The tool shaft of a SCARA robot is turned by a ball spline nut. This part brings the belt's pull to that nut.

Datum: shaft axis; z = 0 at the nut's lower end face, z up.

- Nut: 36 mm outside, four M4 threads 8 mm deep on a 30 mm circle in its end face. A 20 mm shaft slides and turns with it.
- Belt: 5 mm pitch round-toothed, 20 mm wide, running from z = −13.5 to 6.5. The driving pinion has 16 teeth and guide rims; the ratio is 2.25:1.
- Peak torque 9.7 N m, up to 400 rpm, both ways.
- Above, fixed screw heads on a 56 mm circle reach down to z = 8. Below, a pan's floor lies at z = −16.
- The belt already hangs in place when this part is pushed up from below.
- Dry, indoors; 1,500 a year.

The ratio sets 36 teeth, 56.2 mm over the tips. The pitch radius is 28.6 mm, so 9.7 N m is a belt pull of 339 N, which aluminium 6061-T6 teeth carry over the full width. The blank is turned, and the round grooves are drilled and milled.

The pulley has no rims. It can then slide up into the waiting belt, and the pinion's rims guide it.

The toothed face is 21 mm wide for the 20 mm belt and runs from z = −14 to 7. That leaves 1 mm to the screw heads above and 2 mm to the pan below. To fit that height, the pulley reaches 7 mm over the nut in a 36 mm recess, which also centres it. A 21 mm bore clears the shaft.

Four M4 screws come from below. Their heads are sunk 4.2 mm, so nothing stands out toward the pan. Each carries 9.7 / 0.015 / 4 = 162 N, which friction between the recess floor and the nut's end face, clamped by the screws, can hold.

The model, in CadQuery:

```python
"""Spline pulley. Here z = 0 is its lower face, and the nut's end face lies at z = 14."""

import math
import cadquery as cq

CLEAR = {3: 3.4, 4: 4.5, 5: 5.5, 8: 9}
SINK_D = {3: 6.5, 4: 7.5, 5: 10}


def bolt_circle(count, d, start=0):
    return [polar(d / 2, start + 360 * k / count) for k in range(count)]


def polar(r, angle):
    return r * math.cos(math.radians(angle)), r * math.sin(math.radians(angle))


SPLINE_SEAT_Z = 264
SHAFT_D = 20
SPLINE_NUT = dict(d=36, end=-18, length=59, circle=30)
H5M = dict(pitch=5, line=0.57, back=1.7, deep=2.15, root=1.55, tip=0.4)
SPLINE_TEETH = (36, H5M)
PINION_FACE_W = 21
LOW_PULLEY_Z = 232


def section(*corners):
    """The half section of a round piece, from (diameter, z) corners."""
    return cq.Workplane("XZ").polyline([(d / 2, z) for d, z in corners]).close()


def toward(start, end, length):
    return start + (end - start).normalized() * length


def crossing(a, radius_a, b, radius_b):
    """Where two circles cross, to the left of the line from a to b."""
    way = b - a
    along = (radius_a**2 - radius_b**2 + way.Length**2) / (2 * way.Length)
    return toward(a, b, along) + cq.Vector(-way.y, way.x).normalized() * math.sqrt(radius_a**2 - along**2)


def across(point):
    return cq.Vector(point.x, -point.y)


def turned(point, angle):
    c, s = polar(1, angle)
    return point.x * c - point.y * s, point.x * s + point.y * c


def pulley_holes(nut):
    return bolt_circle(4, nut["circle"], 45)


def pulley_d(teeth):
    count, belt = teeth
    return count * belt["pitch"] / math.pi - 2 * belt["line"]


def groove_centres(teeth):
    """The centres of the first groove's root, and of the tip rounding to its left, which touches it and the outside diameter."""
    belt, r = teeth[1], pulley_d(teeth) / 2
    root = cq.Vector(r - belt["deep"] + belt["root"], 0)
    return root, crossing(cq.Vector(0, 0), r - belt["tip"], root, belt["root"] + belt["tip"])


def toothed_outline(teeth):
    """Lands, rounded tips and round grooves."""
    (count, belt), (root, tip), r = teeth, groove_centres(teeth), pulley_d(teeth) / 2
    flank, land = toward(tip, root, belt["tip"]), toward(cq.Vector(0, 0), tip, r)
    bend = toward(tip, (flank + land) * 0.5, belt["tip"])
    next_land = cq.Vector(*turned(across(land), 360 / count))
    arcs = [(across(bend), across(flank)), (root - cq.Vector(belt["root"], 0), flank), (bend, land),
            (cq.Vector(*polar(r, 180 / count)), next_land)]
    outline = cq.Workplane("XY").moveTo(land.x, -land.y)
    for k in range(count):
        for middle, end in arcs:
            outline = outline.threePointArc(turned(middle, 360 * k / count), turned(end, 360 * k / count))
    return outline.close()


def nut_bore_profile(nut, height, seat_z):
    return [(0, 0), (SHAFT_D + 1, 0), (SHAFT_D + 1, seat_z), (nut["d"], seat_z),
            (nut["d"], height - 0.3), (nut["d"] + 0.6, height), (0, height)]


PULLEY_SINK = 4.2
teeth = SPLINE_TEETH
nut = SPLINE_NUT
seat_z = SPLINE_SEAT_Z + nut["end"] - LOW_PULLEY_Z

bore = section(*nut_bore_profile(nut, PINION_FACE_W, seat_z)).revolve(360, (0, 0), (0, 1))
pulley = toothed_outline(teeth).extrude(PINION_FACE_W).cut(bore)

# screw holes, sunk from the lower face
underside = cq.Plane(origin=(0, 0, 0), xDir=(1, 0, 0), normal=(0, 0, -1))
screws = (
    cq.Workplane(underside).pushPoints(pulley_holes(nut)).circle(CLEAR[4] / 2).extrude(-seat_z)
    .union(cq.Workplane(underside).pushPoints(pulley_holes(nut)).circle(SINK_D[4] / 2).extrude(-PULLEY_SINK))
)

result = pulley.cut(screws)
```
